Cables hide the front of a rack switch, so its serial number and address sit on a part that a finger draws out from the floor. Datum: middle of the notch in the front sheet's outer face, at floor level; y runs rearward into the case.

- It leaves through a notch 42 wide that reaches 1.0 above the floor.
- Guides at y = 14 and 44, each 7 long, leave 0.8 of height and 41.9 of width.
- A floor dimple at y = 44, 3.4 across its base and 0.7 high, must hold the part home.
- A barb 4 wide, rising rearward from y = 53.5 to its tip at 58.4, must stop it after 50 of travel, under a 20 N pull.
- An upright tab at y = 115.1 stops it going in.
- Readable field when out: at least 35 x 35.
- Flame-retardant; 20,000 a year.

The part has to pass under guides 0.8 high and still flex over a 0.7 dimple, so a thin plastic film suits better than sheet metal. I use 0.5 mm flame-retardant polycarbonate, cut on a steel-rule die.

It is 41 wide, which leaves 0.5 each side in the notch. The rear end at y = 115 meets the tab with 0.1 to spare. The front bows out 8.5 past the face as a finger grip.

A 4 mm hole drops over the dimple. Behind it a slot 6 wide runs from 52.5 to 108.5, so its rear end reaches the barb's tip after 50 of travel. The dimple enters the same slot once the card is about 10 out, so the card lies flat when it meets the barb. At 20 N the slot's edge carries 20 / (4 x 0.5) = 10 MPa.

Between the front edge and the hole, 41 x 42 stays clear for the label.

CAD program (OpenSCAD, mm):

```openscad
// Pull-out card.

$fn = 96;

CARD_W = 41;
CARD_OUT = 8.5;
FILM_T = 0.5;
CARD_END = 115;
CARD_TRAVEL = 50;
CARD_SLOT_W = 6;
GUIDE_Y = [14, 44];
BARB_Y = 56;
BARB_L = 5;
CARD_SLOT = [BARB_Y - BARB_L / 2 - 1, BARB_Y + BARB_L / 2 + CARD_TRAVEL];
DETENTS = [[0, GUIDE_Y[1]]];
DETENT_HOLE = 4;

// Radius and half angle of the bowed pull edge
OUT_R = (pow(CARD_W / 2, 2) + pow(CARD_OUT, 2)) / (2 * CARD_OUT);
OUT_A = atan2(CARD_W / 2, OUT_R - CARD_OUT);
OUT_STEPS = 48;

module card_outline() {
    polygon(concat(
        [[-CARD_W / 2, 0], [-CARD_W / 2, CARD_END], [CARD_W / 2, CARD_END], [CARD_W / 2, 0]],
        [for (i = [1 : OUT_STEPS - 1])
            let (a = OUT_A * (1 - 2 * i / OUT_STEPS))
            [OUT_R * sin(a), OUT_R - CARD_OUT - OUT_R * cos(a)]]
    ));
}

module card() {
    linear_extrude(FILM_T)
        difference() {
            card_outline();
            translate([-CARD_SLOT_W / 2, CARD_SLOT[0]])
                square([CARD_SLOT_W, CARD_SLOT[1] - CARD_SLOT[0]]);
            for (p = DETENTS)
                translate(p)
                    circle(d = DETENT_HOLE);
        }
}

card();
```
